This floor plate carries a wheeled laboratory chiller of 33 kg filled; on uneven ground two castors may take 160 N each. From the middle of the 250 × 500 mm cabinet, at the height of the plate's underside (x right, y rearward, mm), it takes M8 castor stems at (±76, ±200), compressor bolts M6 at (±50.8, −67.5 and 97.5), pump screws M4 at (−59 and −33, 145 and 221), condenser screws at (±106, −221 and −201), vent-panel screws at (±113, ±150), drip-tray screws at (0 and 76, 130), the tray's 11.2 mm spout at (30, 228), and pipe clips at (58, −135), (−86.4, −105), (−86.4, 60) and (−67.5, 127). Wall sheets enclose it with inner faces at x = ±124, y = −234 and y = 249, and are screwed on 12 mm up at x = ±81 in front and ±114 behind, with an M3 magnet stud at x = 0 in front; 1,500 a year, wiped with ethanol.

The plate has to hold many screws and spread castor loads, so I take 2 mm DC01 steel, laser-cut, folded and powder-coated. All four edges turn up 20 mm. These flanges stiffen the plate between the castors and give the walls something to screw to.

The 2 mm thickness also serves the threads. A 3.5 mm tapping screw has a pitch of 1.3 mm, so it gets 1.5 turns in a 2.9 mm pilot; 1 mm sheet would give less than one.

The tray measures 247.2 × 482.2 mm. That leaves 0.4 mm to each side wall and 0.8 mm at the rear for the coat and for scatter in the bends, while the front flange bears on the walls. Bolts and screws that pass through get clearance holes: 8.4 mm for the castors, 6.6 for the compressor, 4.5 for the pump.

CAD program (CadQuery, mm):

```python
"""Base."""

import cadquery as cq

WIDTH, DEPTH = 250, 500
FLOOR = 50
SKIN, PLATE, RIM = 1, 2, 20  # panels; base, shelf and rear panel; flange height. Bends have an inside radius of one thickness
RECESS = 15
FRONT = -DEPTH / 2
BACK = DEPTH / 2
SEAT = FRONT + RECESS  # the walls' recessed flanges, on which fascia and louvre panel lie
FRAME_PLAY = 0.8
PLATE_PILOT = 2.9
CLEAR = 4
SMALL_CLEAR = 3.2
M4_CLEAR = 4.5
FRAME_Z = (62, 346)  # holes in the flanges of base and shelf
FRONT_SCREWS = [(x, FRAME_Z[0]) for x in (-81, 81)]
BACK_SCREWS = [(x, FRAME_Z[0]) for x in (-114, 114)]
VENT_SCREWS = [(x, y) for x in (-113, 113) for y in (-150, 150)]  # screws under the base, pins under the shelf
BATH_Y = 92
COLD_OUT = (-35, 42)
CHEEK_SCREWS = [(x, y) for x in (-106, 106) for y in (-221, -201)]
COMPRESSOR_Y = 15
MOUNTS = [(x, COMPRESSOR_Y + y) for x in (-50.8, 50.8) for y in (-82.5, 82.5)]
DRIER_X, DRIER_Y, DRIER = 98, -135, (19, 80)
ACCUMULATOR_AT = (-100, 120)
CAPILLARY_R = 13.6
PUMP_FOOT = -46
NIPPLE_HEX = 6
BARB = [(5, 0), (5, 5), (5.75, 6), (5.75, 6.5), (5, 13), (5.75, 14), (5.75, 14.5), (4.6, 22)]  # radius, length: for hose of 10 bore
PORT_BUSH = 4
INNER_Y = BACK - PORT_BUSH
TEE_STEP = 35
DRIP_SPOUT = (30, 228)
DRIP_SCREWS = [(0, 130), (76, 130)]
CASTOR_X, CASTOR_Y = 76, (-200, 200)
CASTORS = [(-CASTOR_X, CASTOR_Y[0]), (CASTOR_X, CASTOR_Y[0]), (-CASTOR_X, CASTOR_Y[1]), (CASTOR_X, CASTOR_Y[1])]

CAPILLARY_X = ACCUMULATOR_AT[0] + CAPILLARY_R
PUMP_Y = INNER_Y - NIPPLE_HEX - BARB[-1][1] - TEE_STEP
PUMP_SCREWS = [(PUMP_FOOT + x, PUMP_Y + y) for x in (-13, 13) for y in (-38, 38)]
BASE_CLIPS = [
    (DRIER_X - DRIER[1] / 2, DRIER_Y),
    (CAPILLARY_X, -105),
    (CAPILLARY_X, 60),
    ((COLD_OUT[0] + ACCUMULATOR_AT[0]) / 2, (BATH_Y + COLD_OUT[1] + ACCUMULATOR_AT[1]) / 2),
]


def channel(w, length, h, t):
    """A floor with a bent flange on either side, running along y."""
    inside = (
        cq.Workplane("XY", origin=(0, 0, t))
        .box(w - 2 * t, length, h, centered=(True, True, False))
        .edges("|Y and <Z")
        .fillet(t)
    )
    return (
        cq.Workplane("XY")
        .box(w, length, h, centered=(True, True, False))
        .edges("|Y and <Z")
        .fillet(2 * t)
        .cut(inside)
    )


def tray(w, d, h, t):
    ends = channel(d, w - 4 * t, h, t).rotate((0, 0, 0), (0, 0, 1), 90)
    return channel(w, d - 4 * t, h, t).union(ends)


def flange_holes(d, points, y):
    """Tools for holes through the flange that lies at y."""
    return cq.Workplane("XZ", origin=(0, y, -FLOOR)).pushPoints(points).circle(d / 2).extrude(5, both=True)


base = (
    tray(WIDTH - 2 * SKIN - FRAME_PLAY, BACK - SEAT - 2 * SKIN - FRAME_PLAY, RIM, PLATE)
    .translate((0, (SEAT + BACK - FRAME_PLAY) / 2, 0))
    .cut(flange_holes(PLATE_PILOT, FRONT_SCREWS, SEAT))
    .cut(flange_holes(PLATE_PILOT, BACK_SCREWS, BACK))
    .cut(flange_holes(SMALL_CLEAR, [(0, FRAME_Z[0])], SEAT))
)

for d, points in [
    (CLEAR, CHEEK_SCREWS + DRIP_SCREWS + BASE_CLIPS),
    (PLATE_PILOT, VENT_SCREWS),
    (8.4, CASTORS),
    (6.6, MOUNTS),
    (M4_CLEAR, PUMP_SCREWS),
    (11.5, [DRIP_SPOUT]),
]:
    base = base.cut(cq.Workplane("XY").pushPoints(points).circle(d / 2).extrude(PLATE))

result = base
```
